An M20 nut, 30 mm across flats, pulls a pivot pin into a robot's lug with 50 kN. The lug's bore is 30 mm as well, so the nut would sink into it: a piece must carry the nut across. It stands on a machined spot 46 mm in diameter round the bore. The pin's full diameter ends 2 mm inside the bore, and its thread leaves 14 mm between lug and nut. The clamping must not slacken over years of reversing load. Each robot needs two, so 600 a year.

A thick ring does it: 44 mm outside, to use nearly all of the machined spot, 20.5 mm inside, to pass the thread, and 10 mm thick, within the 14 mm available.

The nut presses on a circle of about 24 mm and the lug answers on one of about 36, so the ring is dished by 50 kN over 6 mm. That puts an estimated 370 MPa round the inner edge, more than plain structural steel stands. The collar is therefore of quenched and tempered 42CrMo4. On the lug the pressure is 50,000 / 705 = 71 MPa, which a casting bears.

It is turned from bar, parted off and faced, with both outer edges chamfered by 0.8 mm, and blackened.

The part in CadQuery (millimetres):

```python
"""Front rod collar."""

import cadquery as cq

LEAD_IN = 0.8
LINK_COLLAR_D = 44
LINK_COLLAR_T = 10

result = (
    cq.Workplane("XY")
    .circle(LINK_COLLAR_D / 2)
    .extrude(LINK_COLLAR_T)
    .edges("%CIRCLE")
    .chamfer(LEAD_IN)
    .faces(">Z")
    .workplane()
    .hole(20.5)
)
```
